Output shaft of an underwater pan drive; the camera head, about 6 kg, hangs from its lower end. It turns 70° each way under 3 N m, 6 at peak. A bought tolerance ring, 10 mm wide, sits between shaft and worm wheel and slips at 9 N m.

Positions from the middle of the wheel's toothed face, which is 9 mm wide, positive toward the sea:
- wheel: 17 mm bore, from −4.5 to 14
- magnet ring: 17 mm bore, 5 mm wide, from −13 to −8
- 6902 bearings (15 mm bore, 7 mm wide): −30 to −23, and 40 to 47
- two rotary seals for a 14 mm shaft: between 51.5 and 68
- socket in the head: 13 mm in diameter, floor at 91, with an M5 cross bolt at 80

Sea pressure of 3.0 MPa pushes the shaft inward with 465 N. The seals and the outer bearing are fitted from the outer end. 20 a year.

The seals' track must stay unscratched, and that orders the diameters. From the wheel outward the shaft steps down from 17 to 15, 14 and 13 mm, so the bearing passes clear of the track and only the seals' own lips slide on it. A short ramp at 68 leads the lips on, and another at 47 the bearing.

316 bears sea water on the exposed end. The shaft is turned, drilled and then ground where bearings and seals run.

A 20 mm collar from −8 to −4.5 locates the wheel on one side and the magnet ring on the other. A circlip groove at 14 holds the wheel's hub. Under the wheel a 15.5 mm groove, 10.2 mm long, takes the tolerance ring. Shoulders at −23 and 40 rest on the bearings; the inner one passes on the 465 N.

The M5 cross thread is the weakest section in torsion. At 9 N m it sees about 31 MPa.

The part in CadQuery (millimetres):

```python
"""Pan shaft."""

import cadquery as cq

B6902 = (15, 28, 7)
JOURNAL_GRIP = 0.01
OUTPUT_JOURNAL = B6902[0] + JOURNAL_GRIP
TILT_Z = 166
PAN_DRIVE_Z = 354
HOUSING_TOP = 102
BOSS_END = 68
BEARING_X = 40
BLIND_BEARING_X = 23
SHAFT_SEAL = (14, 24, 7)
SHAFT_END_D, SHAFT_END_PLAY, SHAFT_RAMP = 13, 0.04, 1.5  # the shaft steps down from bearing to seals to end, so that the bearing passes clear of the seals' track
JOURNAL_END = BEARING_X + B6902[2]
CAP_HUB = 17
CAP_SOCKET = 22
CAP_PIN_Z = 6
WHEEL_FACE = 9
WHEEL_HUB_END = 14
WHEEL_SEAT_D = 17
COLLAR_D, COLLAR_X, CIRCLIP, CIRCLIP_GROOVE = 20, -8, (21, 16.2, 1), 1.1  # the wheel lies between a collar and a DIN 471 circlip
SLIP_GROOVE_D = 15.5
SLIP_WIDTH = 10
WHEEL_JOURNAL = WHEEL_SEAT_D - 0.02
PAN_SHAFT_END = PAN_DRIVE_Z - TILT_Z - HOUSING_TOP - CAP_HUB + CAP_SOCKET
PAN_PIN_D = 5
PAN_PIN_Z = PAN_DRIVE_Z - TILT_Z - HOUSING_TOP - CAP_PIN_Z


def ring(outer, inner, z0, z1):
    return cq.Workplane("XY", origin=(0, 0, z0)).circle(outer / 2).circle(inner / 2).extrude(z1 - z0)


seat, shoulder = WHEEL_JOURNAL, -WHEEL_FACE / 2
land, tip = SHAFT_SEAL[0], SHAFT_END_D - SHAFT_END_PLAY
end = -BLIND_BEARING_X - B6902[2]

# (diameter, z) corners of the half section
corners = [
    (0, end),
    (OUTPUT_JOURNAL, end),
    (OUTPUT_JOURNAL, -BLIND_BEARING_X),
    (seat, -BLIND_BEARING_X),
    (seat, COLLAR_X),
    (COLLAR_D, COLLAR_X),
    (COLLAR_D, shoulder),
    (seat, shoulder),
    (seat, BEARING_X),
    (OUTPUT_JOURNAL, BEARING_X),
    (OUTPUT_JOURNAL, JOURNAL_END),
    (land, JOURNAL_END + SHAFT_RAMP),
    (land, BOSS_END),
    (tip, BOSS_END + SHAFT_RAMP),
    (tip, PAN_SHAFT_END),
    (0, PAN_SHAFT_END),
]

shaft = (
    cq.Workplane("XZ")
    .polyline([(d / 2, z) for d, z in corners])
    .close()
    .revolve(360, (0, 0), (0, 1))
)

# both ends, then the outer edges of the bearing shoulders
shaft = shaft.faces("<Z or >Z").edges().chamfer(1)
shaft = (
    shaft.edges("%CIRCLE")
    .filter(lambda e: abs(e.radius() - seat / 2) < 0.01
            and min(abs(e.Center().z + BLIND_BEARING_X), abs(e.Center().z - BEARING_X)) < 0.01)
    .chamfer(0.3)
)

pin_hole = (
    cq.Workplane("YZ", origin=(0, 0, PAN_PIN_Z))
    .circle(PAN_PIN_D / 2)
    .extrude(SHAFT_END_D / 2, both=True)
)

result = (
    shaft
    .cut(ring(seat + 2, SLIP_GROOVE_D, 0, SLIP_WIDTH + 0.2))
    .cut(ring(seat + 2, CIRCLIP[1], WHEEL_HUB_END, WHEEL_HUB_END + CIRCLIP_GROOVE))
    .cut(pin_hole)
)
```
